Once a battery plate's 19 fabric tubes have been filled, something must close their lower ends for good. Take the tubes' lower edge as zero, with up positive.
- Tubes: 8.2 mm bore, 9 mm outside, 9.6 mm pitch, in one row. The cloth can stretch a little.
- A 3 mm metal spine stands in each tube and ends at zero. It must be centred and must find its place blind.
- The plate stands on four cross ribs whose tops are at -3 mm, 24 and 72 mm either side of the middle.
- The spines lengthen with age and press down on the closure.
- It lives in sulphuric acid, must not conduct, and goes in with one push.

One push for 19 tubes means one bar with 19 plugs, injection moulded in polypropylene, which bears the acid and insulates.

Each plug is 8.2 mm at its foot, 9 mm long, and tapers with a 0.8 mm chamfer so that all of them start together. A bead of 8.6 mm near the foot stretches the cloth by 5% and grips it. The bead is an undercut, so two slides form the row.

A recess in each plug narrows from 4.5 mm at the mouth to 3.4 mm, which leads the spine in and leaves 0.2 mm a side. Its floor is at zero, where the spine ends, so a lengthening spine bears on the solid foot. That foot is 3 mm thick and fills the height down to the ribs. It is as wide as the tubes, whose edges rest on it.

The model, in FreeCAD:

```python
"""Bottom bar. A row of plugs whose beads stretch the tubes and grip them; tapered recesses centre the spines' ends"""

import FreeCAD as App
import Part
from FreeCAD import Vector
from math import radians, tan

DRAFT = 1
PLAY = 0.2
TUBE_D = 9
TUBES = 19
TUBE_PITCH = 9.6
FABRIC_T = 0.4
SPINE_D, ROOT_D, SPINE_SEAT = 3, 4.5, 2.8
FOOT_T, PLUG_H, PLUG_LEAD, BEAD_D, BEAD_R, BEAD_Z = 3, 9, 0.8, 8.6, 1.5, 1.5
TUBE_AT = [(0, (i - (TUBES - 1) / 2) * TUBE_PITCH) for i in range(TUBES)]
TUBE_BORE, TUBE_ROW = TUBE_D - 2 * FABRIC_T, (TUBES - 1) * TUBE_PITCH + TUBE_D


def lean(height, angle=DRAFT):
    """How far a drafted wall moves in over its height."""
    return abs(height) * tan(radians(angle))


def slot(length, width):
    """A flat slot along y, centred on the origin."""
    r, y = width / 2, (length - width) / 2
    return Part.Face(Part.Wire([
        Part.LineSegment(Vector(r, -y, 0), Vector(r, y, 0)).toShape(),
        Part.Arc(Vector(r, y, 0), Vector(0, y + r, 0), Vector(-r, y, 0)).toShape(),
        Part.LineSegment(Vector(-r, y, 0), Vector(-r, -y, 0)).toShape(),
        Part.Arc(Vector(-r, -y, 0), Vector(0, -y - r, 0), Vector(r, -y, 0)).toShape(),
    ]))


def boss(d, z, h, draft=DRAFT, at=((0, 0),), end_d=None):
    """Round bosses or holes, d across at z, that narrow over h (downward if negative)."""
    end_d = d - 2 * lean(h, draft) if end_d is None else end_d
    up = Vector(0, 0, -1 if h < 0 else 1)
    if end_d == d:
        return [Part.makeCylinder(d / 2, abs(h), Vector(x, y, z), up) for x, y in at]
    return [Part.makeCone(d / 2, end_d / 2, abs(h), Vector(x, y, z), up) for x, y in at]


bar = slot(TUBE_ROW, TUBE_D).extrude(Vector(0, 0, -FOOT_T))
bar = bar.fuse(boss(TUBE_BORE, 0, PLUG_H, at=TUBE_AT)).removeSplitter()
bar = bar.makeChamfer(PLUG_LEAD, [e for e in bar.Edges if e.CenterOfMass.z > PLUG_H - 0.01])
beads = [Part.makeTorus(BEAD_D / 2 - BEAD_R, BEAD_R, Vector(x, y, BEAD_Z)) for x, y in TUBE_AT]
bar = bar.fuse(beads).removeSplitter()
bar = bar.cut(boss(SPINE_D + 2 * PLAY, 0, SPINE_SEAT, 0, TUBE_AT))
bar = bar.cut(boss(ROOT_D, PLUG_H, SPINE_SEAT - PLUG_H, at=TUBE_AT, end_d=SPINE_D + 2 * PLAY))

result = bar
Part.show(result)
```
